- Handle for the release lever of a tractor-mounted box, pulled by a gloved, often muddy hand.
- The lever's end is a flat steel bar, 8 × 28 mm, upright, with its corners cut off at the tip.
- Measured down from the tip, each narrow edge has three barbed notches at 25, 50 and 75 mm, 1.5 deep and 8 long.
- Pull: up to 300 N, square to the bar and in the plane of its 28 mm width.
- A mast stands 24 mm behind the bar's centreline when the lever is at rest, and ends 92 mm below the bar's tip.
- Sun, frost, rain, some grease.
- It must stay on without loose parts.
- 1,000 a year.

Rubber gives a wet glove hold and needs no fastener. EPDM stands sun and frost, but grease swells it in time and should be wiped off. It is pressed in a two-part mould round a core bar, and the rounded outline lets the mould open.

The socket is 7.2 × 27.2 mm, 0.8 under the bar each way, and 129 mm deep. The rubber squeezes the bar and settles into its notches, so it resists being pulled off.

The sleeve is 140 mm long and 38 × 20 mm across, longer in the direction of pull. Its top 103 mm stand above the mast, just room for a gloved hand. Lower down only 5 mm lie between sleeve and mast, too little for fingers, so the hand must stay above the mast as the lever goes back. Twenty-three ribs, 1 mm proud at 4 mm pitch, run round it against slipping. A 42 × 26 mm flange at the bottom clears the mast by 3 mm, but it stops a slipping hand only 32 mm below the mast's top, where the returning lever can pinch fingers. The flange must sit 32 mm higher, its upper face level with the mast's top: it clears the mast there too, and the 103 mm stay free. The top is closed and chamfered, and keeps rain off the bar's end.

The model, in CadQuery:

```python
"""Grip. Its open end lies on z = 0, and the bar's tip comes to z = 129."""

import math

import cadquery as cq

HEAVY = 8
SHAFT_Z = 376
LEVER_W = 28
LEVER_L = 350
GRIP_Z, GRIP_L, GRIP_W, GRIP_T, GRIP_RIBS, GRIP_PITCH, GRIP_BAND = 597, 140, 38, 20, 23, 4, 17
GRIP_DEPTH, GRIP_SQUEEZE = SHAFT_Z + LEVER_L - GRIP_Z, 0.8  # its socket, tight on the lever

cap = GRIP_BAND + GRIP_RIBS * GRIP_PITCH
draft = math.radians(2)
tip = 9 * math.cos(draft)  # height of the bevelled end, 9 down the side and 4 in on top
tip_angle = math.degrees(math.atan((4 + 9 * math.sin(draft)) / tip))
inset = 2 * (GRIP_L - cap - tip) * math.tan(draft)

grip = (
    cq.Workplane("XY")
    .slot2D(GRIP_W + 4, GRIP_T + 6, 90)
    .extrude(5)
    .faces(">Z")
    .edges()
    .fillet(1.5)
)
core = cq.Workplane("XY").slot2D(GRIP_W - 2, GRIP_T - 2, 90).extrude(cap)
band = cq.Workplane("XY").slot2D(GRIP_W, GRIP_T, 90).extrude(GRIP_BAND - GRIP_PITCH / 2)
grip = grip.union(core).union(band)

rib = cq.Workplane("XY").slot2D(GRIP_W, GRIP_T, 90).extrude(GRIP_PITCH / 2)
for i in range(GRIP_RIBS):
    grip = grip.union(rib.translate((0, 0, GRIP_BAND + i * GRIP_PITCH)))

end = (
    cq.Workplane("XY", origin=(0, 0, cap))
    .slot2D(GRIP_W, GRIP_T, 90)
    .extrude(GRIP_L - cap - tip, taper=2)
)
bevel = (
    cq.Workplane("XY", origin=(0, 0, GRIP_L - tip))
    .slot2D(GRIP_W - inset, GRIP_T - inset, 90)
    .extrude(tip, taper=tip_angle)
)
socket = (
    cq.Workplane("XY")
    .rect(HEAVY - GRIP_SQUEEZE, LEVER_W - GRIP_SQUEEZE)
    .extrude(GRIP_DEPTH)
)

result = grip.union(end).union(bevel).cut(socket)
```
